We need the nut that holds a propeller on the drone's clockwise-turning motors, clockwise as seen from above. The propeller's hub is 14 mm across and 6 mm thick, with a 6 mm bore, and rests on the motor's flat seat. The motor's stud is M6 × 1 with a left-hand thread and stands 8 mm above the hub.

Nothing but the nut's grip drives the propeller, at up to 0.3 N m. It must not work loose in flight, under vibration and quick changes of speed.

Propellers are changed on site, and the only tool to hand for this is a 2 mm steel pin. Stay within the hub's diameter and 30 mm of height, with no sharp point. Six a year.

Air drag turns a clockwise propeller backwards on its stud, and that tightens a left-hand nut. But when the motor brakes, the propeller runs ahead of its stud, and that loosens the nut. So the thread's hand locks it only under drive, and alone would leave the nut with no lock against quick drops in speed. That lock is a 2 mm nylon plug, pressed and staked into a hole through one wall 5 mm above the foot. The plug's inner end lies level with the thread's crests, so that the stud has to force its way past it. It wears as propellers are changed: once the nut runs down the stud under the fingers alone, it needs a new plug.

To drive 0.3 N m at a friction of 0.2 and a mean radius of 5 mm, the grip must be 300 N. A flat foot 12 mm across has 85 mm² round the thread, so it presses the hub with only 3.5 MPa.

The nut is turned from 6061 bar, light and easy to cut. The thread is 11 mm deep for the 8 mm of stud, so the nut never bottoms before it grips. The drill ends at 14 mm. The cross hole for the pin sits at 18.5 mm. At 2 mm it would have no play for the 2 mm pin, so it is drilled 2.2 mm, which leaves 3.4 mm of solid metal between the two. Above a 9 mm cylinder the outside tapers in a curve to a rounded tip at 24 mm.

The part in CadQuery (millimetres):

```python
"""CW spinner nut, with a left-hand thread, so that the propeller's drag tightens it."""

import cadquery as cq

PROP_BORE = 6
SPINNER_D, SPINNER_H, SPINNER_TAP, SPINNER_DRILL, TOMMY_Z = 12, 24, 11, 14, 18.5
LOCK_D, LOCK_Z = 2, 5  # nylon plug that grips the stud's thread

SPINNER_NOSE = [(SPINNER_D / 2, 9), (5.1, 16.5), (3, 22.5), (1.8, 23.5), (0, SPINNER_H)]  # ends and middles of its two arcs

nut = (
    cq.Workplane("XZ")
    .moveTo(0, 0)
    .lineTo(SPINNER_D / 2, 0)
    .lineTo(*SPINNER_NOSE[0])
    .threePointArc(*SPINNER_NOSE[1:3])
    .threePointArc(*SPINNER_NOSE[3:])
    .close()
    .revolve(360, (0, 0), (0, 1))
)

bore = (
    cq.Workplane("XZ")
    .polyline([
        (0, 0),
        (PROP_BORE / 2, 0),
        (PROP_BORE / 2, SPINNER_TAP),
        (2.5, SPINNER_TAP),
        (2.5, SPINNER_DRILL - 1.5),
        (0, SPINNER_DRILL),
    ])
    .close()
    .revolve(360, (0, 0), (0, 1))
)
tommy = cq.Workplane("XZ").center(0, TOMMY_Z).circle(2.2 / 2).extrude(SPINNER_D, both=True)  # for a 2 mm tommy bar
lock = cq.Workplane("YZ").center(0, LOCK_Z).circle(LOCK_D / 2).extrude(SPINNER_D)  # through one wall; the plug is pressed in and staked

result = nut.cut(bore).cut(tommy).cut(lock)
```
